An aluminium carriage is driven by a magnet sleeve that floats inside it. The bore's open end needs a cover that keeps the sleeve in.

Datum: the sleeve's axis on the carriage's end face; y to the rear, z up.

- End face: y from -27 to 19 mm, z ±37 mm. M3 threads, 7 mm deep, at y = -20 and 13 mm, z = ±17 mm.
- The sleeve is 31.2 mm across, in a bore of 32, and pushes outward with 126 N.
- A fixed tube of 21.6 mm passes through the sleeve. Fixed rods of 12 mm pass at z = ±26 mm, in bushes 14 mm outside that end level with the face and should not creep out.
- Tube and rods must not be touched.
- At the end of each stroke toward this face a shock absorber and then a steel collar, 14 mm across, land at y = -14.5, z = -29 mm, with about 135 N.
- 150 a year.

A flat plate on the four given threads does all of this. It is 2 mm DC01, laser-cut, tumbled and zinc-plated. With steel there, the collar does not land on the softer aluminium, and the carriage backs the plate at that spot.

The outline is 45 x 72 mm, 1 mm inside the carriage's face at front, top and bottom. The collar's whole circle still lands on it.

The middle hole is 24 mm. It clears the tube by 1.2 mm all round and overlaps the sleeve's rim by 3.6 mm. The rods' holes are 13 mm: 0.5 mm clear of the rod, and still 0.3 mm over the bush's chamfered end, so the bush cannot creep out.

The sleeve's 126 N bends the plate between its screws. Across the middle hole only 45 - 24 = 21 mm of width is left, and the stress there is about 37 MPa. The screw holes are 3.4 mm.

The part in build123d (millimetres):

```python
"""Carriage cover. It keeps the magnet sleeve in, and takes the blow of the shock absorber.

Drawn lying flat: x runs to the rear, y up, and z out from the carriage's end face. Origin: on the sleeve's axis, in that face.
"""

from build123d import *

BOTH = (-1, 1)
CUT = Mode.SUBTRACT
CLEAR = {3: 3.4, 4: 4.5, 5: 5.5, 2.9: 3.2, 4.2: 4.6}
GUIDE_D = 12
GUIDE_Z = 26
TUBE_HOLE = 24
CARRIAGE_FRONT = -27
CARRIAGE_REAR = 19
CARRIAGE_H = 74
COVER_T = 2
COVER_SCREWS = [(y, s * 17) for y in (-20, 13) for s in BOTH]


def drum(d, z0, z1, mode=Mode.ADD):
    with Locations((0, 0, (z0 + z1) / 2)):
        Cylinder(d / 2, abs(z1 - z0), mode=mode)


def bore(d, depth, lead=0):
    """A hole down from the face, with a 90 degree lead-in or countersink."""
    drum(d, -depth, 0, CUT)
    if lead:
        with Locations((0, 0, -lead / 2)):
            Cone(d / 2, d / 2 + lead, lead, mode=CUT)


def outline(points):
    return Face(Wire.make_polygon([(u, v, 0) for u, v in points]))


def prism(plane, face, span, mode=Mode.ADD):
    """Extrudes a face, or the polygon through points, between two offsets of a plane."""
    low, high = span if isinstance(span, (tuple, list)) else (-span, span)
    face = face if isinstance(face, Face) else outline(face)
    extrude(plane.offset(low) * face, high - low, dir=plane.z_dir, mode=mode)


def rounded(x, y, r):
    """A rectangle with round corners, between two values on each axis."""
    (x0, x1), (y0, y1) = (v if isinstance(v, (tuple, list)) else (-v, v) for v in (x, y))
    face = outline([(x0, y0), (x1, y0), (x1, y1), (x0, y1)])
    return face.fillet_2d(r, face.vertices())


def flat_plate(x, y, t, holes, r=2):
    """A plate on z = 0; holes: (x, y, diameter)."""
    with BuildPart() as plate:
        prism(Plane.XY, rounded(x, y, r), (0, t))
        for u, v, d in holes:
            with Locations((u, v, t)):
                bore(d, t)
    return plate.part


holes = [(0, 0, TUBE_HOLE)] + [(0, s * GUIDE_Z, GUIDE_D + 1) for s in BOTH] + [(y, z, CLEAR[3]) for y, z in COVER_SCREWS]

result = flat_plate((CARRIAGE_FRONT + 1, CARRIAGE_REAR), CARRIAGE_H / 2 - 1, COVER_T, holes)
```
